A hand lever has a flat 6 mm arm with one of these on each side. Together they carry the crank pin that drives a switch. Angles are seen from the left with the handle down: 0 points out from the panel, 90 up.

- Pivot: 11 mm sleeve between fixed cheeks of 33 mm radius, 12.8 mm apart. They stand on a 3 mm base, 17 mm behind the pivot, with a slot of the same width.
- Crank pin: 6 x 12 mm, loose, 20 mm from the pivot at 142 degrees. Up to 2.6 kN, with 250 N at the hand, shared by the two.
- The arm's root reaches 36.5 mm from the pivot. Both discs are fixed to it for good, with their holes in line.
- A 6 mm ball in the left cheek, 23.5 mm above the pivot, is pressed inward with 80 N. It should hold the lever lightly at both ends of its 160-degree swing.
- The hand acts 138 mm from the pivot.
- 8,000 a year.

Three sheets must turn in a 12.8 mm gap. With the 6 mm arm, two 3 mm discs make 12 mm and leave 0.8 mm of play. The pin is 12 mm long, so the cheeks and the base's slot keep it in and it needs no fixing.

The discs are stamped from S235, welded to the arm and zinc-plated. A radius of 32.5 mm stays inside the cheeks and leaves a 4 mm ledge on the arm's root for the weld. The pin bears with 1300 / (6 x 3) = 72 MPa.

The ball drops into 3.5 mm holes at 90 and −70 degrees and sinks 0.56 mm. Lifting it out takes about 57 N at the hole, or 10 N at the hand before friction.

Only the left disc meets the ball, but both have the holes, so one die serves. A 5 mm hole at 180 degrees takes a jig pin, which lines up the two discs for welding together with a pin through the pivot hole.

The part in build123d (millimetres):

```python
"""Disc."""

from math import cos, radians, sin
from build123d import *

PLAY = 0.2
SLEEVE_D = 11  # the lever turns on this sleeve, which is clamped between the cheeks
DISC_T, DISC_R = 3, 32.5
CRANK_PIN_D = 6
CRANK_THROW = 20
JIG_HOLE = 5
CRANK_ANGLE = 142  # 26 past dead centre at "off"; 41 short of it at "on", which limits the thrust on seized blades
SWING = 160
DETENT_R = 23.5
DETENT_HOLE = 3.5


def polar(radius, angle):
    return Vector(radius * cos(radians(angle)), radius * sin(radians(angle)))


UP = (Align.CENTER, Align.CENTER, Align.MIN)

with BuildPart() as disc:
    Cylinder(DISC_R, DISC_T, align=UP)
    Hole((SLEEVE_D + PLAY) / 2)
    with Locations(polar(CRANK_THROW, CRANK_ANGLE)):
        Hole((CRANK_PIN_D + PLAY) / 2)
    with Locations((-CRANK_THROW, 0)):  # pins here and in the pivot hole line up the discs for welding; the jig must also hold the arm at its angle
        Hole(JIG_HOLE / 2)
    with Locations(polar(DETENT_R, 90), polar(DETENT_R, 90 - SWING)):
        Hole(DETENT_HOLE / 2)

result = disc.part
```
